Drones land on gravel, concrete and wet soil. Each of this one's four feet is a soft shoe round the landing tube, made as two equal halves so that it can be replaced on a closed loop.

- Tube: 25 mm outside, straight for 40 mm at the foot, lying along the ground.
- One M4 bolt runs level through tube and both halves, across the tube; its button head is 7.6 mm wide and 2.2 mm high, its nut 8.1 mm wide and 5 mm high.
- The tube's axis is 18.5 mm above the ground.
- Hardest landing: 1.4 kN on one foot.
- Mud, fertiliser, sun.
- 2,400 halves a year.

The tube's height leaves 6 mm for rubber, so the shoe is a ring 37 mm outside on a 25 mm bore. I split it along the tube's axis. The halves go on from the two sides, and one bolt holds both and stops them turning or sliding.

It is 32 mm long, which stays on the straight part of the tube. The tube then bears on 25 x 32 mm, and a 1.4 kN landing presses the rubber with 1.75 MPa. The ends are bevelled so that they do not catch in stubble or peel back.

Each half has a 4.2 mm hole with a 10 mm recess, 3 mm deep, which takes the button head below the surface. On the other side the nut and the bolt's end stand proud, well above the ground. The shape has no undercut, so it is compression-moulded in EPDM in a simple two-part tool, and the same half serves both sides.

The part in build123d (millimetres):

```python
"""Foot half. z across the aircraft, from the plane in which two halves meet."""

from build123d import *

ADD, CUT = Mode.ADD, Mode.SUBTRACT
LEG_D = 25
FOOT_D = 37
FOOT_LENGTH = 32


def mirrored(half):
    return half + [(p[0], -p[1], *p[2:]) for p in half[::-1] if p[1]]


def outline(points, on=Plane.XY):
    """A polygon; a third number rounds that corner."""
    with BuildSketch(on, mode=Mode.PRIVATE) as sketch:
        area = sum(a[0] * b[1] - a[1] * b[0] for a, b in zip(points, points[1:] + points[:1]))
        Polygon(*[tuple(p[:2]) for p in (points if area > 0 else points[::-1])], align=None)
        for p in points:
            if len(p) > 2 and p[2]:
                fillet(sketch.vertices().sort_by_distance((p[0], p[1], 0))[0], p[2])
    return sketch.sketch


def rounds(d, points, z0, z1, on=Plane.XY, mode=ADD):
    with BuildSketch(on.offset(min(z0, z1)), mode=Mode.PRIVATE) as sketch:
        with Locations(*[tuple(p) for p in points]):
            Circle(d / 2)
    extrude(sketch.sketch, amount=abs(z1 - z0), mode=mode)


def holes(d, points, z0, z1, on=Plane.XY):
    rounds(d, points, z0, z1, on, CUT)


def turned(profile, on=Plane.XY, mode=ADD):
    """A profile of (radius, z) about the plane's z."""
    revolve(outline(profile, Plane(on.origin, x_dir=on.x_dir, z_dir=-on.y_dir)), Axis(on.origin, on.z_dir), mode=mode)


O = [(0, 0)]

with BuildPart() as piece:
    r, half = FOOT_D / 2, FOOT_LENGTH / 2
    turned(mirrored([(LEG_D / 2, half), (r - 3, half), (r, half - 5, 4)]), Plane.YZ)
    split(bisect_by=Plane.XY)
    holes(4.2, O, 0, r)
    holes(10, O, r - 3, r)

result = piece.part
```
